- Forms the tapered tip of a truck's fork, which finds its way into pallets.
- Datum: the fork's centre line, the end of its channel, and the underside of its top plate.
- The channel is 170 wide with 5 mm walls, 32 deep at its end. The top plate runs on as a tongue 98 long, 138 mm wide for the first 30 and then narrowing to 78 mm.
- An M12 × 1 sensor, 40 long, looks forward on the centre line, 16 below the datum. Its face is 100 mm beyond the channel.
- A guide roller with its lugs and pin fills 35 mm either side of the centre line, up to 42 beyond the channel.
- Loads: a pallet board presses down with 1.7 kN, centred 62 mm out; a knock against a pallet at 0.3 m/s brings 60 J.
- 240 a year.

The tongue already closes most of the top, so the nose only has to be a wall round three sides. A three-cornered gap is left between tongue and wall at each side, 11 mm wide at the channel and running out 25 mm on. Both can stay open: the fork is open below too, so dirt falls through. One strip of 5 mm S355, 32 high to match the channel, is laser-cut and folded twice at 10 mm inside radius.

It narrows from 170 to 80 mm over the 100 mm length. The slanted sides guide the fork past a pallet's block, and still leave the guide roller free inside.

The ends are cut square. Set at a slant against the channel's walls, they leave a vee for the weld without a separate bevel.

The sensor's thread sits in the middle of the 32 mm height, with 10 mm of steel above and below. It is tapped after welding.

As a cantilever, the two sides bear 1.7 kN × 62 mm / 1,707 mm³ = 62 MPa, without counting the tongue. The knock is still to be tried.

The part in build123d (millimetres):

```python
"""Fork nose. From the end of the channel; its square ends leave a vee for the weld."""

from build123d import *

FORK_W = 170
FORK_T = 5
FORK_BEND = 10
NOSE_LENGTH = 100
NOSE_W = 80
NOSE_H = 32
TIP_SENSOR_DOWN = 21
SENSOR_D = 12


def mirrored(half):
    """The right half of an outline, followed by the left."""
    return [*half, *((-x, *rest) for x, *rest in reversed(half))]


def beside(points, by):
    """The polyline that runs `by` to the left of the given one."""
    ways = [(Vector(*b) - Vector(*a)).normalized() for a, b in zip(points, points[1:])]
    lefts = [Vector(-w.Y, w.X) for w in (ways[0], *ways, ways[-1])]
    return [tuple(Vector(*p) + (a + b) * (by / (1 + a.dot(b))))[:2] for p, a, b in zip(points, lefts, lefts[1:])]


Y = Vector(0, 1, 0)
Z = Vector(0, 0, 1)


def facing(point, way):
    """A place whose z axis points along `way`."""
    return Plane(origin=point, z_dir=way).location


def outline(*points):
    """A polygon; a third number rounds that corner."""
    with BuildSketch() as sketch:
        Polygon(*(p[:2] for p in points), align=None)
        for p in points:
            if len(p) > 2:
                fillet(sketch.vertices().sort_by_distance(p[:2])[0], p[2])
    return sketch.sketch


def bent(points, t, r):
    """The section of a sheet that lies to the left of a polyline, with inside bend radius r."""
    near, far = [points[0]], []
    other = beside(points, t)
    for a, b, c, behind in zip(points, points[1:], points[2:], other[1:]):
        turns_left = (b[0] - a[0]) * (c[1] - b[1]) > (b[1] - a[1]) * (c[0] - b[0])
        near.append((*b, r + t * turns_left))
        far.append((*behind, r + t * (not turns_left)))
    return outline(*near, points[-1], other[-1], *reversed(far), other[0])


with BuildPart() as nose:
    extrude(bent(mirrored([(FORK_W / 2, 2.2), (NOSE_W / 2, NOSE_LENGTH)]), FORK_T, FORK_BEND), NOSE_H, dir=-Z)
    with Locations(facing((0, NOSE_LENGTH, FORK_T - TIP_SENSOR_DOWN), Y)):
        Hole(SENSOR_D / 2, 10)

result = nose.part
```
